Both shoulders and the neck of the robot need a hard end to their travel. A fixed aluminium ring round each shaft has a window; you design the part that turns with the shaft and strikes the window's ends.

From the shaft's axis: the shaft is 20 mm in diameter, with a 6 mm wide key standing 2.5 mm proud. The ring is open to 17.5 mm radius all round, and its window to 21.5 mm. Its end faces suit a straight-sided striker 10 mm wide, pointing away from the key. Along the shaft there are 8 mm between spacer and pulley, of which 5.5 mm lie inside the ring; the key reaches 6.6 mm into them.

The worst blow is 100 N on an outstretched palm, 44 N m at the shoulder. One part must serve all three joints: 600 a year.

The 44 N m arrives at the key first. At about 11.3 mm radius that is 3.9 kN on 2.35 × 6.6 mm of keyway side, or roughly 250 MPa. S355 steel bears that with margin, and it can be laser-cut complete from 8 mm plate, which also fills the gap along the shaft. Zinc plating protects it.

The body is a 34 mm ring, 0.5 mm clear of the fixed one all round. A finger 10 mm wide runs out to 21 mm radius, again 0.5 mm short of the window. Its straight sides meet the window's ends flat, over about 3.6 × 5.5 mm. The force there is 2.4 kN, so the aluminium sees about 120 MPa.

The bore is 20.3 mm and the keyway 6.3 mm wide, loose enough to slide on after plating. The finger lies opposite the keyway, so the ring is not weakened where the finger joins it. Travel is set by each ring's window, which lets one finger serve every joint.

CAD program (FreeCAD, mm):

```python
"""Stop finger."""

import FreeCAD as App
import Part
from FreeCAD import Vector

KEY_W = 6
KEY_DEPTH = 3.5
STOP_T = 8
STOP_FINGER = (34, 10, 21)
SHAFT_D = 20


def span(x0, x1, y0, y1):
    """A rectangle between two pairs of edges, STOP_T thick."""
    return Part.makeBox(x1 - x0, y1 - y0, STOP_T, Vector(x0, y0, 0))


def stop_lobe(angle, reach):
    """It points away from the key when its angle is 0."""
    width = STOP_FINGER[1]
    lobe = Part.makeCylinder(reach, STOP_T).common(span(-2 * reach, 0, -width / 2, width / 2))
    return lobe.rotated(Vector(0, 0, 0), Vector(0, 0, 1), angle)


ring, _, reach = STOP_FINGER
finger = Part.makeCylinder(ring / 2, STOP_T).fuse(stop_lobe(0, reach))
finger = finger.cut(Part.makeCylinder(SHAFT_D / 2 + 0.15, STOP_T))
finger = finger.cut(span(0, SHAFT_D / 2 + KEY_W - KEY_DEPTH + 0.3, -KEY_W / 2 - 0.15, KEY_W / 2 + 0.15))

result = finger.removeSplitter()
Part.show(result)
```
